An encoder's circuit board has to stand 12.5 mm above a machined seat on a motor, within 0.08, at temperatures up to 95 °C. With that seat as datum, there is a 41 mm pilot bore 3 deep and three M3 threads on a 61 circle at 90°, 210° and 330° below; above, the board is 70 across and 1.6 thick, with screw holes on the same circle and two 1.8 locating holes on a 50.6 circle at 30° and 150°. A glass disc 44 across turns between 9.5 and 10.5, on a hub 30 across that starts at 7.5 with a 16 neck below; make 20,000 a year.

The height must hold in heat, and the shape combines a ring, bosses and pegs, so I mould it in PPS with 40 % glass.

A ring 53 mm across with a wall of about 2.2 mm surrounds the disc and leaves at least 2 mm of air beside it. Three bosses, 7.4 mm in diameter, stand just outside the ring on the screw circle, and a short rib ties each one to it. The same long screws clamp board and carrier to the seat, so no separate threads are needed in the plastic.

Below the seat, a 40.85 mm spigot, 2 mm long, centres the carrier in the 41 mm bore with 0.15 mm of play. Two tapered 1.6 mm pegs on the rim place the board, which the clearance holes of the screws would not. Walls have 1° of draft outside, and the mould parts on the seating face.

CAD program (build123d, mm):

```python
"""Encoder carrier."""

import math
from build123d import *

CLEARANCE = {2.5: 2.9, 3: 3.4, 4: 4.5, 5: 5.5}
MOULD_DRAFT = 1
BOARD_T = 1.6
HUB_SCREW_CIRCLE = 61
SHOULDER_BORE = 41
CARRIER_ANGLE = 90
CARRIER_D, CARRIER_H, CARRIER_WALL, CARRIER_BOSS_D = 53, 12.5, 2.2, 7.4
CARRIER_PILOT_L, CARRIER_PLAY = 2, 0.15
DOWEL_CIRCLE = 50.6
DOWEL_D = 1.6
DOWEL_ANGLES = (30, 150)
LOW = (Align.CENTER, Align.CENTER, Align.MIN)


def polar(radius, degrees):
    return radius * math.cos(math.radians(degrees)), radius * math.sin(math.radians(degrees))


CARRIER_SCREWS = [polar(HUB_SCREW_CIRCLE / 2, CARRIER_ANGLE + 120 * i) for i in range(3)]
DOWELS = [polar(DOWEL_CIRCLE / 2, a) for a in DOWEL_ANGLES]


def outline(points, plane=Plane.XY):
    """A face through (u, v) or (u, v, corner radius)."""
    with BuildSketch() as face:
        Polygon(*[p[:2] for p in points], align=None)
        for u, v, radius in (p for p in points if len(p) == 3):
            fillet(face.vertices().sort_by_distance((u, v, 0))[0], radius)
    return plane * face.sketch


def half_section(points):
    """A face through (radius, z), to be revolved about Z."""
    return outline(points, Plane.XZ)


def carrier_room():
    bore, mouth = SHOULDER_BORE / 2 - CARRIER_WALL, CARRIER_D / 2 - CARRIER_WALL
    return half_section([(0, -CARRIER_PILOT_L), (bore - 0.1, -CARRIER_PILOT_L), (bore, CARRIER_WALL), (mouth - 0.2, CARRIER_WALL, 1), (mouth, CARRIER_H), (0, CARRIER_H)])


pilot = (SHOULDER_BORE - CARRIER_PLAY) / 2
with BuildPart() as carrier:
    revolve(half_section([(0, 0), (pilot, 0), (pilot - 0.02, 0.4 - CARRIER_PILOT_L), (pilot - 0.4, -CARRIER_PILOT_L), (0, -CARRIER_PILOT_L)]), Axis.Z)
    with BuildSketch():
        Circle(CARRIER_D / 2)
    extrude(amount=CARRIER_H, taper=MOULD_DRAFT)
    with BuildSketch():
        with Locations(*CARRIER_SCREWS):
            Circle(CARRIER_BOSS_D / 2)
    extrude(amount=CARRIER_H, taper=MOULD_DRAFT)
    with BuildSketch():
        with PolarLocations(CARRIER_D / 2, 3, CARRIER_ANGLE):
            Rectangle(3, 3.5)
    extrude(amount=CARRIER_H, taper=MOULD_DRAFT)
    revolve(carrier_room(), Axis.Z, mode=Mode.SUBTRACT)
    with Locations(*CARRIER_SCREWS):
        Cone(CLEARANCE[3] / 2, CLEARANCE[3] / 2 + 0.15, CARRIER_H, align=LOW, mode=Mode.SUBTRACT)
    with Locations(*[(x, y, CARRIER_H) for x, y in DOWELS]):
        Cone(DOWEL_D / 2, DOWEL_D / 2 - 0.1, BOARD_T, align=LOW)

result = carrier.part
```
